A small hoist lifts a robot with a pivoting boom, and an electric ram pushes the boom up. Design the part that joins the ram's upper eye to the boom. Two are used, one on each side.

Take the boom's pivot as datum. The boom is a 30 × 30 × 3 mm square steel tube that rises forwards at 42 degrees and is straight for 118 mm from the pivot. The ram's eye sits 92 mm in front of the pivot and 18 mm above it. It is 24 mm in diameter and 29.4 mm wide, and turns on an M10 bolt. Stay at least 40 mm from the pivot, clear of the mast's own plates.

The ram pushes almost straight up and stalls at 6,000 N, shared by the pair. Its stroke of 40 mm lifts the boom by another 27 degrees. It is used indoors. We need 100 a year.

The eye is almost as wide as the tube, so a flat plate on each side of the tube straddles it without spacers or bends. I cut the plates from 5 mm S355 by laser and weld them to the tube.

The eye's centre lies 48 mm below the tube's axis. The outline is a triangle: a 15 mm radius round the 10.3 mm bolt hole, widening to two 7 mm corners on the tube's axis, 54 mm apart. Those corners keep the upper edge on the tube's flat side, clear of its rounded edge, so there is room for a weld.

At stall each plate takes 3,000 N. The bolt bears on 10 × 5 mm, which is 60 MPa. The part of the push that runs along the boom, 2,000 N with the boom down and 2,800 N with it fully raised, bends the plate where it leaves the tube, 33 mm from the eye. There it is about 57 mm wide, and the stress is at most 34 MPa.

The model, in CadQuery:

```python
"""Ram top plate, drawn lying flat: the origin is the boom's pivot, -x is forwards and y is up."""

import math
import cadquery as cq

HOIST_PLATE = 5
BOOM_RISE = 42
BOOM_RUNS = (18, 118, 100)
RAM_TOP = (-92, 18)


def polar(radius, degrees):
    return radius * math.cos(math.radians(degrees)), radius * math.sin(math.radians(degrees))


def belt(*circles):
    """The outline of a belt laid anticlockwise round circles (u, v, radius)."""
    normals = []
    for (u, v, r), (u2, v2, r2) in zip(circles, circles[1:] + circles[:1]):
        normals.append(math.atan2(v2 - v, u2 - u) - math.acos((r - r2) / math.hypot(u2 - u, v2 - v)))
    arcs = []
    for k, (u, v, r) in enumerate(circles):
        sweep = (normals[k] - normals[k - 1]) % math.tau
        angles = [normals[k - 1] + sweep * f for f in (0, 0.5, 1)]
        arcs.append([(u + r * math.cos(a), v + r * math.sin(a)) for a in angles])
    start, middle, end = arcs[0]
    outline = cq.Workplane("XY").moveTo(*start).threePointArc(middle, end)
    for start, middle, end in arcs[1:]:
        outline = outline.lineTo(*start).threePointArc(middle, end)
    return outline.close()


def on_boom(along):
    """A point on the boom's straight root, measured from the start of its bend."""
    return polar(BOOM_RUNS[1] + along, 180 - BOOM_RISE)


plate = belt((*RAM_TOP, 15), (*on_boom(-62), 7), (*on_boom(-8), 7)).extrude(HOIST_PLATE)
hole = cq.Workplane("XY").moveTo(*RAM_TOP).circle(10.3 / 2).extrude(HOIST_PLATE)

result = plate.cut(hole)
```
